Solid rivets, 4 mm thick, are to be set right through the ends of an aluminium tube, 40 x 25 mm with 2 mm walls, to join it to a flat leg beneath, and something must keep the tube from caving in as they are closed. The tube's bore is 36 mm wide and 21 high; four rivets pass through its height on a grid of 17 mm along the tube by 12 across, whose centre lies 4 mm to one side of the tube's centre line. With eight tube ends in each product, 12,000 pieces are needed a year, and each must slide in from the open end.

Closing a rivet squeezes the tube across its hollow height, and the shank could buckle inside. A solid filler answers both. I saw it from 30 x 25 mm aluminium 6063-T6 bar, the same alloy as the tube, and leave it bare.

The sawn length is the height that matters. At 20.8 mm it slides into the 21 mm bore and leaves the walls only 0.2 mm to close.

Four 4.2 mm holes on the 17 x 12 mm grid pass right through. The 30 x 25 mm outline leaves 6.5 mm from each hole's centre to the nearest edges. It is narrower than the 36 mm bore, so the block can shift sideways until its holes line up with the tube's.

CAD program (CadQuery, mm):

```python
"""Cross block."""

import cadquery as cq

CROSS_RIVET_X = (195, 212)
CROSS_RIVET_Y = (361, 349)
BLOCK = (30, 25, 20.8)  # fills a cross member under its rivets

result = (
    cq.Workplane("XY")
    .box(*BLOCK)
    .faces(">Z")
    .workplane(origin=(0, 0, 0))
    .rarray(CROSS_RIVET_X[1] - CROSS_RIVET_X[0], CROSS_RIVET_Y[0] - CROSS_RIVET_Y[1], 2, 2)
    .hole(4.2)
)
```
